A camera 54 mm wide, 60 mm high and 130 mm long pans and tilts on a robot's mast; design the body that holds both drives, sealed to IP65. The datum is the pan axis at the underside. The tilt axis lies 114 mm up and 14 mm ahead; the camera, centred sideways, reaches 86 mm before and 44 mm behind it and tilts from 50° down to 90° up. Each axis has a bearing cup: a 37 mm square flange 3 mm thick, a 30 mm boss 9 mm deep, and M3 screws on a 28 mm square; the body backs the outer ring of its sealed bearing, 17 x 26 x 7 mm. The tilt cup's face is 31 mm to the right, seen from the front. Worm motors of 46 x 32 x 22 mm, reaching 62 mm from their shafts, stand 17 mm behind the cups' faces, each on two M3 screws 22 mm apart, in a line 24 mm from its shaft. A set screw 13.3 mm behind each cup's face clamps the shaft, and a key must reach it. A 16 mm socket and a 12 mm gland face rearward. The mast cable's clip hangs underneath on an M3 screw, 45 mm to the left of the pan axis and 14.3 mm ahead. 60 a year.

The motors lie at right angles, so the body is an L: a flat base under the camera and a column at its right side. With pockets, cup seats and screw holes on several sides in one piece, and only 60 a year, printing in PA12 avoids both a mould and a milled block.

The camera sets the base's height. At 50° down its underside passes the base's front edge at 57.8 mm, so the base ends at 56 mm. Inside, 65 mm to the left of the pan axis takes the motor's 62 mm.

The two walls that carry cups are 17 mm thick, which puts each motor's face where its shaft needs it; most other walls are 3 mm. Cups sit in square recesses and screw into melted-in inserts, since threads in nylon wear. The right side is open for fitting the motors and takes a flat lid on four more inserts.

The printed shape alone would miss IP65. The 4.5 mm hole for the tilt drive's key opens to the rear, so a rubber plug closes it once the set screw is tight. The motors' four screw holes run through to the inside, so the heads of those screws are bedded in sealant, as are the lid and the cups' flanges. The sealant is a kind that peels off, because the pan drive's set screw is reached with the lid off. Whether the bearings' own seals stop a jet is still to be tried with a hose.

The model, in FreeCAD:

```python
"""Head housing."""

import math
import FreeCAD as App
import Part
from FreeCAD import Vector

CLEAR = {3: 3.4, 4: 4.5, 5: 5.5, 6: 6.6, 8: 9, 10: 11}  # ISO 273 medium
CAP_HEAD = {3: 5.5, 4: 7, 5: 8.5, 6: 10, 8: 13}  # ISO 4762
B3803 = (17, 26, 7)
INSERT_HOLE = (4, 6)  # for an M3 heat-set insert
CLIP_FOOT = 12.5
COIL_R = 24
COIL_TURNS = 3.5
COIL_START = 45
COIL_TAIL = 30
PAN = 12
HEAD_LEFT, HEAD_INNER, HEAD_RIGHT, HEAD_Y, HEAD_FRONT, HEAD_BASE_H, HEAD_H, HEAD_WALL = -68, 31, 71, 22, -34, 56, 134, 17
TILT_AT, HEAD_MOTOR_SCREWS, HEAD_MOTOR_SUNK = (-14, 114), [(-24, -11), (-24, 11)], 10
CUP, CUP_T, CUP_D, CUP_LIP, CUP_SCREWS = 37, 3, 30, 2, [(u, v) for u in (-14, 14) for v in (-14, 14)]  # the bearing cups of pan and tilt
JOURNAL_SCREW = 13.3
HEAD_SKIN, HEAD_SOCKET, HEAD_GLAND = 3, (-48, 36), (59, 100)
HEAD_LID_SCREWS = [(-29, 5), (17, 5), (17, 129), (17, 70)]
X, Y, Z = Vector(1, 0, 0), Vector(0, 1, 0), Vector(0, 0, 1)


def oblong(low, high, r, axis):
    """A box between two corners, with its edges along the axis rounded."""
    size = high - low
    box = Part.makeBox(size.x, size.y, size.z, low)
    edges = [e for e in box.Edges if abs(e.tangentAt(e.FirstParameter).dot(axis)) > 0.99]
    return box.makeFillet(r, edges)


def drill(places, way, d, depth):
    """Cylinders that run the given way from each place."""
    return [Part.makeCylinder(d / 2, depth, place, way) for place in places]


def counterbore(places, way, m, sunk, depth):
    """For ISO 4762."""
    return drill(places, way, CAP_HEAD[m] + 1, sunk) + drill(places, way, CLEAR[m], depth)


# the place of the clip that holds the mast cable under the head, on the straight tail that leaves the cable's coil round the pan axis
COIL_HEAD = App.Rotation(Z, COIL_START - 360 * COIL_TURNS + PAN)
HEAD_CLIP = CUP_LIP + B3803[2]
TILT_WALL = HEAD_INNER + HEAD_WALL
CUPS = [App.Placement(), App.Placement(Vector(HEAD_INNER, *TILT_AT), App.Rotation(Z, -Y, X, "ZXY"))]  # pan and tilt; z points into the housing
TILT_ACCESS = Vector(HEAD_INNER + JOURNAL_SCREW, HEAD_Y, TILT_AT[1])

base = oblong(Vector(HEAD_LEFT, -HEAD_Y, 0), Vector(HEAD_RIGHT, HEAD_Y, HEAD_BASE_H), 3, Z)
tower = oblong(Vector(HEAD_INNER, HEAD_FRONT, 0), Vector(HEAD_RIGHT, HEAD_Y, HEAD_H), 3, X)
head = base.fuse(tower).removeSplitter()

tools = [
    oblong(Vector(HEAD_LEFT + HEAD_SKIN, HEAD_SKIN - HEAD_Y, HEAD_WALL), Vector(HEAD_RIGHT + HEAD_SKIN, HEAD_Y - HEAD_SKIN, HEAD_BASE_H - HEAD_SKIN), 2, X),
    oblong(Vector(TILT_WALL, HEAD_FRONT + HEAD_SKIN, 10), Vector(TILT_WALL + HEAD_RIGHT, HEAD_Y - 10, HEAD_H - HEAD_SKIN), 2, X),
]

half = (CUP + 0.4) / 2
seat = [oblong(Vector(-half, -half, 0), Vector(half, half, CUP_T), 4, Z)]
seat += drill([Vector(0, 0, 0)], Z, CUP_D + 0.3, HEAD_CLIP)
seat += drill([Vector(0, 0, 0)], Z, 24.6, HEAD_WALL)
seat += drill([Vector(u, v, CUP_T) for u, v in CUP_SCREWS], Z, *INSERT_HOLE)
seat += counterbore([Vector(u, v, 0) for u, v in HEAD_MOTOR_SCREWS], Z, 3, HEAD_MOTOR_SUNK, HEAD_WALL)  # the screws' heads are bedded in sealant
for cup in CUPS:
    tools += [tool.transformed(cup.toMatrix()) for tool in seat]

# a key reaches the two set screws; a rubber plug closes the rear hole
tools += drill([Vector(TILT_WALL, 0, JOURNAL_SCREW)], -X, 4.5, TILT_WALL - 10)
tools += drill([TILT_ACCESS], -Y, 4.5, TILT_WALL - 10)
tools += drill([Vector(HEAD_RIGHT, y, z) for y, z in HEAD_LID_SCREWS], -X, *INSERT_HOLE)
tools += drill([COIL_HEAD.multVec(Vector(COIL_R + CLIP_FOOT, -COIL_TAIL, 0))], Z, *INSERT_HOLE)
tools += drill([Vector(HEAD_SOCKET[0], HEAD_Y, HEAD_SOCKET[1])], -Y, 16.3, HEAD_SKIN)
tools += drill([Vector(HEAD_GLAND[0], HEAD_Y, HEAD_GLAND[1])], -Y, 12.3, HEAD_SKIN)

# holds the gland's nut
nut_r = 15.5 / 2 / math.cos(math.radians(30))
corners = [
    Vector(HEAD_GLAND[0] + nut_r * math.cos(math.radians(60 * i)), HEAD_Y - HEAD_SKIN, HEAD_GLAND[1] + nut_r * math.sin(math.radians(60 * i)))
    for i in range(6)
]
tools.append(Part.Face(Part.makePolygon(corners + corners[:1])).extrude(Vector(0, -8, 0)))

for tool in tools:
    head = head.cut(tool)

result = head.removeSplitter()
Part.show(result)
```
